One corner of a radio-controlled transporter carries the aerial, and this panel closes that corner of the equipment bay. The corner is cut at 45°, 100 mm back along both walls, so the outer face is 141.4 mm wide; the panel meets the square ends of the side wall and the end wall. It stands on the bottom plate and has 255 mm of height under a corner cap. Taking the middle of its outer face at the foot as datum, a bent guard for the aerial is held by two M5 screws 8 mm to the right, at heights of 150 and 190 mm. The aerial's foot joins the face 30 mm up. The aerial's lead enters through an M16 x 1.5 cable gland with a 10 mm thread, 42 mm to the right and 60 mm up. The bay must reach IP54. Six are needed a year.

The panel is part of the bay's shell and joins two thick walls, so it is S355 and welded like them. Flat bar 12 mm thick is sawn with a 45° mitre at each end. That makes the outer face 141.4 mm wide and the inner one 117.4, and both ends lie flat against the walls' ends. The piece is 255 mm high.

The thickness follows from the gland: its 10 mm thread finds full depth in 12 mm, so no nut is needed inside the bay. Its hole is drilled 14.5 mm and tapped M16 x 1.5; a coarse M16 thread would not take the gland. The same thickness holds the guard's two M5 screws in plain tapped holes. All three threads go right through and are cut from the outer face. To keep the bay at IP54, the guard's screws are therefore set with thread sealant, and the gland is tightened onto a sealing ring. At six a year, a sawn bar needs no tooling and no bending.

The model, in build123d:

```python
"""Aerial panel."""

import math
from build123d import *

PITCH = {4: 0.7, 5: 0.8, 6: 1, 8: 1.25, 10: 1.5, 12: 1.75, 16: 2, 20: 2.5, 24: 3, 30: 3.5}  # ISO 261 coarse threads
TAP_DRILL = {4: 3.3, 5: 4.2, 6: 5, 8: 6.8, 10: 8.5, 12: 10.2, 16: 14, 20: 17.5, 24: 21, 30: 26.5}
SKIRT_Z, DECK_Z, DECK_T = 95, 445, 25
UNDER_Z = DECK_Z - DECK_T
BOTTOM_T = 40
FLOOR_Z = SKIRT_Z + BOTTOM_T  # top of the bottom plate
CORNER_T = 12
CORNER, CAP_T = 100, 30  # the corners are cut at 45 degrees under a round cap
AERIAL_U = 8
AERIAL_GUARD, AERIAL_SCREWS, GLAND_AT = (AERIAL_U, 305), [(0, -20), (0, 20)], (42, 195)


def shifted(points, centre):
    return [(centre[0] + u, centre[1] + v) for u, v in points]


def on(plane, points):
    return Locations(*[plane.location * Pos(*p) for p in points])


def tapped(size, depth=None):
    Hole(size / 2, depth)
    if depth:
        Hole(TAP_DRILL[size] / 2, depth + math.ceil(3 * PITCH[size]))


def mitred_bar(long, thick, high):
    """Its long or short face lies on y = 0, as thick is positive or negative."""
    with BuildPart() as bar:
        with BuildSketch():
            Polygon((-long / 2, 0), (long / 2, 0), (long / 2 - thick, thick), (thick - long / 2, thick), align=None)
        extrude(amount=high)
    return bar.part


CORNER_L, CORNER_H = CORNER * math.sqrt(2), UNDER_Z - CAP_T - FLOOR_Z


def make_corner_panel():
    return mitred_bar(CORNER_L, CORNER_T, CORNER_H)


with BuildPart() as panel:
    add(make_corner_panel())
    face = Plane((0, 0, -FLOOR_Z), x_dir=(1, 0, 0), z_dir=(0, -1, 0))
    with on(face, shifted(AERIAL_SCREWS, AERIAL_GUARD)):
        tapped(5)
    with on(face, [GLAND_AT]):
        tapped(16)  # M16 x 1.5 for the gland, not the coarse pitch and drill of the tables

result = panel.part
```
